- Holds a glass code disc on the rear end of a motor shaft, at up to 4500 rpm.
- Datum: the shaft's end face, z rearward.
- Shaft: 7.99 mm diameter from z = -5.2 to 0, M3 thread in its end. Before that a 12 mm journal with a flat 5 mm off the axis, free from z = -6.8 to -5.2. The flat marks the rotor's angle, which the disc must keep within 1°.
- Code disc: glass, 26 mm outside, 11.6 mm bore, 1 mm thick, front face at z = 2.5. It is centred on its track under a camera, then fixed for good.
- A plate with a 15 mm hole surrounds the shaft from z = -4.5 to -2.5.
- A light source reaches in to radius 8.65, up to z = 1.7.
- A board with an 8 mm hole starts at z = 5.4.
- About 100 °C; 30,000 a year.

The glass must run true to the shaft, so I turn the hub from 6061 bar and finish the disc's seat true to the 8 mm bore. The bore's floor rests on the shaft's end, which fixes the height, and a central M3 screw holds it there.

A lug on the front face lies on the shaft's flat with 0.03 mm of play. Over the flat's half length of 3.3 mm that is about 0.5° each way.

Aluminium grows more than glass in the heat. The disc's spigot is therefore 11.1 mm, 0.25 mm a side smaller than the glass bore, which also gives the camera room to centre it. A 13 mm land carries the glass, and the 16 mm flange outside it lies 0.2 mm lower to hold a bed of elastic glue.

The 14 mm body passes the plate's hole with 0.5 mm a side, and the flange clears the light source by 0.65 mm.

The model, in FreeCAD:

```python
"""Disc hub. Seats on the shaft's end; a lug on its front face lies on the shaft's flat.

The model's z runs rearward from the body's front face, so the shaft's end face is at z = 5.
SHAFT_END, DISC_HUB_END and the sizes that end in _AT are stations behind the motor's mounting face.
"""

import FreeCAD as App
import Part
from FreeCAD import Vector

LEAD_IN = 0.4
SLIP = 0.03
M3_CLEAR = 3.4
STUB_D = 8
SHAFT_END = 134
FLAT_X = 5
CODE_DISC_AT = 136.5
CODE_DISC_BORE = 11.6
CODE_DISC_PLAY, DISC_LAND_D, DISC_GLUE = 0.25, 13, 0.2  # the glass is free in its bore, and a bed of elastic glue lets the hub grow under it
DISC_HUB_AT, DISC_HUB_D, DISC_HUB_FLANGE_D, DISC_HUB_FLANGE_T, DISC_HUB_END, LUG_L = 129, 14, 16, 1.5, 137.7, 1.5
DISC_HUB_FLOOR = SHAFT_END - DISC_HUB_AT


def figure(points):
    """A closed outline on XZ: the half section (r, z) of a round piece."""
    corners = [Vector(r, 0, z) for r, z in points]
    return Part.Face(Part.makePolygon(corners + corners[:1]))


def mouth(d, z=0):
    """Half section of a bore's lead-in."""
    return [(d / 2 + LEAD_IN, z), (d / 2, z + LEAD_IN)]


DISC_SPIGOT_R = CODE_DISC_BORE / 2 - CODE_DISC_PLAY
DISC_HUB_OUTSIDE = [(r, z - DISC_HUB_AT) for r, z in [
    (DISC_HUB_D / 2, DISC_HUB_AT - LUG_L), (DISC_HUB_D / 2, CODE_DISC_AT - DISC_HUB_FLANGE_T), (DISC_HUB_FLANGE_D / 2, CODE_DISC_AT - DISC_HUB_FLANGE_T),
    (DISC_HUB_FLANGE_D / 2, CODE_DISC_AT - DISC_GLUE), (DISC_LAND_D / 2, CODE_DISC_AT - DISC_GLUE), (DISC_LAND_D / 2, CODE_DISC_AT), (DISC_SPIGOT_R, CODE_DISC_AT),
    (DISC_SPIGOT_R, DISC_HUB_END - LEAD_IN), (DISC_SPIGOT_R - LEAD_IN, DISC_HUB_END)]]
DISC_HUB_INSIDE = [(STUB_D / 2 + LEAD_IN, -LUG_L), *mouth(STUB_D), (STUB_D / 2, DISC_HUB_FLOOR), (M3_CLEAR / 2, DISC_HUB_FLOOR), (M3_CLEAR / 2, DISC_HUB_END - DISC_HUB_AT)]

hub = figure(DISC_HUB_OUTSIDE + DISC_HUB_INSIDE[::-1]).revolve(Vector(0, 0, 0), Vector(0, 0, 1), 360)
hub = hub.cut(Part.makeBox(2 * DISC_HUB_D, 2 * DISC_HUB_D, LUG_L, Vector(FLAT_X + SLIP - 2 * DISC_HUB_D, -DISC_HUB_D, -LUG_L)))

result = hub.removeSplitter()
Part.show(result)
```
